This is the right side rail of a folding deck chair's seat frame, used outdoors in sun, rain and salt air. Measure rearward from the main pivot, on the rail's centreline. Cross-rail tenons, 27.9 mm along the rail, 15.9 high and 19.5 long, enter the inner face at -258.5, -221.5 and 750; a 5 mm peg from below crosses each, 8 mm from that face. A 10 mm sleeve fits the pivot closely, and the 20 x 2 mm head of its screw must lie below the inner face. A prop bar with R11 edges rests on top at 470, 540, 610 or 680, its edge centred 14.5 mm above the centreline. It pushes rearward and down with up to 1 kN, and must slide forward to the next place when lifted. The rear end stands on the ground at about 782, under 400 N. When folded, neighbours lie at -322 and 808.5, with 24.4 mm free sideways. We need 5,000 a year.

The four resting places decide the rail's depth. I cut them as sawteeth: an R11.5 root for the R11 edge, a steep wall behind to stop the push, and a 25 degree ramp in front for the bar to climb. They are 22 mm deep in a 50 mm rail and leave 28. With the bar in the first one, 400 N x 312 mm over about 2,970 mm3 gives 42 MPa, against about 97 at rupture for teak. Behind each wall at least 53 mm of long grain resists shear.

Straight-grained teak suits the weather. The blank is planed to 24 mm, and a CNC router cuts the outline, 1,105 mm long with arched ends. Round-ended mortises, 28 x 16 and 20 deep, leave 4 mm of wood outside. The pivot hole is 10.1 mm, with a 21 mm recess 2.5 deep for the head. Peg holes are 5.1 mm, to leave room for glue. All long edges are R4 for bare hands and legs.

The model, in FreeCAD:

```python
"""Seat rail right."""

import FreeCAD as App
import Part
from FreeCAD import Vector
from math import cos, radians, sin, sqrt, tan

THICK = 24  # of all side rails
GAP = 2  # between neighbouring frames
SEAT_DEPTH, SEAT_FRONT, SEAT_FOOT = 50, -310, 795
ARCH = 0.7  # radius of an arched end, as a share of the rail's depth
CORNER_R, EDGE_R = 6, 4
CROSS_THICK = 22
WIDE = 32
BAR_R = CROSS_THICK / 2  # the prop bar's edges are fully round
REAR_RAIL_AT = 750
SLOT = 5  # between the paired rails that take the sling
FRONT_SLOT_AT = -240
BESIDE_SLOT = (SLOT + WIDE) / 2
SEAT_RAILS_AT = (FRONT_SLOT_AT - BESIDE_SLOT, FRONT_SLOT_AT + BESIDE_SLOT, REAR_RAIL_AT)
MORTISE_WIDTH, MORTISE_DEPTH = 16, 20
SHOULDER = 2
PEG_HOLE = 5.1
PEG_AT = 8  # from the shoulder
PEG_PAST = 13  # beyond the middle of the side rail
PEG_ROOM = 1  # under its tip
NOTCH_PLAY = 0.5  # a side
NOTCH_R = BAR_R + NOTCH_PLAY
NOTCH_DEPTH, RAMP_ANGLE = 22, 25
NOTCH_FIRST, NOTCH_PITCH = 470, 70
NOTCH_COUNT = 4
NOTCH_Y = SEAT_DEPTH / 2 - NOTCH_DEPTH + NOTCH_R
NOTCHES = [NOTCH_FIRST + i * NOTCH_PITCH for i in range(NOTCH_COUNT)]
SLEEVE_LENGTH = 45
SNUG_HOLE = 10.1  # in the inner rail
RECESS_D, RECESS_DEPTH = 21, (2 * THICK + GAP - SLEEVE_LENGTH) / 2


def notch():
    """A sawtooth about the centre of its root: a ramp in front and a steep wall behind."""
    ramp = radians(RAMP_ANGLE)
    ramp_foot = Vector(-NOTCH_R * sin(ramp), -NOTCH_R * cos(ramp), 0)
    ramp_top = ramp_foot + Vector(-NOTCH_DEPTH / tan(ramp), NOTCH_DEPTH, 0)
    wall_top = Vector(NOTCH_R, ramp_top.y, 0)
    wall_foot = Vector(NOTCH_R, 0, 0)
    outline = Part.Wire([
        Part.makeLine(ramp_foot, ramp_top),
        Part.makeLine(ramp_top, wall_top),
        Part.makeLine(wall_top, wall_foot),
        Part.Arc(wall_foot, Vector(0, -NOTCH_R, 0), ramp_foot).toShape(),
    ])
    return Part.Face(outline).extrude(Vector(0, 0, THICK))


def side_rail():
    """A side rail: arched ends, notches, and every corner rounded."""
    half, radius = SEAT_DEPTH / 2, ARCH * SEAT_DEPTH
    rise = radius - sqrt(radius**2 - half**2)
    a = Vector(SEAT_FRONT + rise, half, 0)
    b = Vector(SEAT_FRONT + rise, -half, 0)
    c = Vector(SEAT_FOOT - rise, -half, 0)
    d = Vector(SEAT_FOOT - rise, half, 0)
    outline = Part.Wire([
        Part.Arc(a, Vector(SEAT_FRONT, 0, 0), b).toShape(),
        Part.makeLine(b, c),
        Part.Arc(c, Vector(SEAT_FOOT, 0, 0), d).toShape(),
        Part.makeLine(d, a),
    ])
    rail = Part.Face(outline).extrude(Vector(0, 0, THICK))
    for x in NOTCHES:
        rail = rail.cut(notch().translated(Vector(x, NOTCH_Y, 0)))

    # upright edges have their middle at half the thickness
    upright = [e for e in rail.Edges if abs(e.CenterOfMass.z - THICK / 2) < 0.001]
    corners = [e for e in upright if abs(abs(e.CenterOfMass.y) - half) < 0.001]
    rail = rail.makeFillet(CORNER_R, corners)
    rims = [e for e in rail.Edges if abs(e.CenterOfMass.z - THICK / 2) > 1]
    return rail.makeFillet(EDGE_R, rims)


def mortise():
    """A round-ended mortise, centred on the origin."""
    r = MORTISE_WIDTH / 2
    end = (WIDE - 2 * SHOULDER) / 2
    x = end - r
    outline = Part.Wire([
        Part.makeLine(Vector(-x, -r, 0), Vector(x, -r, 0)),
        Part.Arc(Vector(x, -r, 0), Vector(end, 0, 0), Vector(x, r, 0)).toShape(),
        Part.makeLine(Vector(x, r, 0), Vector(-x, r, 0)),
        Part.Arc(Vector(-x, r, 0), Vector(-end, 0, 0), Vector(-x, -r, 0)).toShape(),
    ])
    return Part.Face(outline).extrude(Vector(0, 0, MORTISE_DEPTH))


peg_length = SEAT_DEPTH / 2 + PEG_PAST

result = side_rail()

# mortises
for x in SEAT_RAILS_AT:
    result = result.cut(mortise().translated(Vector(x, 0, 0)))

# peg holes
for x in SEAT_RAILS_AT:
    result = result.cut(
        Part.makeCylinder(
            PEG_HOLE / 2,
            peg_length + PEG_ROOM,
            Vector(x, -SEAT_DEPTH / 2, PEG_AT),
            Vector(0, 1, 0),
        )
    )

# sleeve hole, recessed on the inner face
result = result.cut(Part.makeCylinder(SNUG_HOLE / 2, THICK))
result = result.cut(Part.makeCylinder(RECESS_D / 2, RECESS_DEPTH))

Part.show(result)
```
